A moulded acetal carriage has a sloping slide down which brass cases leave, their necks still hot. The slide needs a protective surface. Datum: on the slide's face, x up the slope, y from the machine's midplane to the rear.

- The slide runs from x = -20.3 to 18.3, at 45 degrees while cases pass. Cases roll to the rear as they go down.
- Two 3.6 mm holes at (-12, 21) and (11, 21) go through its 2.4 mm web. Nothing may stand up in the cases' way.
- A 22 mm round socket and its nut need the room from x = -11.5 upwards and y = -11 to 11.
- The carriage's side is at y = 31.5. The rear plate, at y = 33.5, has an open 12.3 mm track in which a case head could catch.
- Cases weigh up to 25 g.
- 800 a year.

Acetal would melt under a hot neck, so a 1.5 mm sheet of aluminium 5052-H32 covers the slide and spreads the heat. It is laser-cut, folded once and tumbled.

The plan is an L. Behind the socket it is 39.5 mm long; below the socket it also reaches forward to y = -10. Its inner edge at y = 11.5 clears the socket by 0.5 mm.

At the rear the sheet turns up into a fence 11 mm high, with its outside at y = 31.2. That keeps a case's head out of the track and still leaves 2.3 mm to the plate. The fence's top slopes down over 12 mm at its upper end, where a case comes in.

The two 3 mm holes take self-clinching studs with flush heads. They are drilled after tumbling, so that their edges stay sharp.

The part in CadQuery (millimetres):

```python
"""Slide liner."""

import cadquery as cq

SHEET = 1.5
SLIDE_GAP = 11.5
LINER_X = (-21, -12, 18.5)
LINER_Y = (-10, 31.2)
LINER_STUDS = [(-12, 21), (11, 21)]
FENCE_H, FENCE_LEAD = 11, (12, 4)


def make_slide_liner():
    """It keeps hot cases off the carriage and spreads their heat. Its studs are flush, and its fence keeps a case's head out of the rear plate's track."""
    (tail, opening, head), (front, rear), (lead_l, lead_h) = LINER_X, LINER_Y, FENCE_LEAD
    crease, length = rear - 2 * SHEET, head - tail

    liner = (
        cq.Workplane("XY")
        .polyline([(tail, front), (opening, front), (opening, SLIDE_GAP), (head, SLIDE_GAP), (head, crease), (tail, crease)])
        .close()
        .extrude(SHEET)
        .edges("|Z and (not >Y)")
        .fillet(1)
        .faces(">Z")
        .workplane(origin=(0, 0, SHEET))
        .pushPoints(LINER_STUDS)
        .hole(3)
    )

    # A bend, one thickness in radius
    bend = (
        cq.Workplane("XZ", origin=(tail, crease, 0))
        .rect(length, SHEET, centered=False)
        .revolve(90, (0, 2 * SHEET), (1, 2 * SHEET))
    )

    fence = (
        cq.Workplane("XZ", origin=(0, rear, 0))
        .polyline([(tail, 2 * SHEET), (head, 2 * SHEET), (head, FENCE_H - lead_h), (head - lead_l, FENCE_H), (tail, FENCE_H)])
        .close()
        .extrude(SHEET)
    )
    for x, z, radius in [(head, FENCE_H - lead_h, 1), (head - lead_l, FENCE_H, 3), (tail, FENCE_H, 2)]:
        corner = cq.selectors.NearestToPointSelector((x, rear - SHEET / 2, z))
        fence = fence.edges(corner).fillet(radius)

    return liner.union(bend).union(fence)


result = make_slide_liner()
```
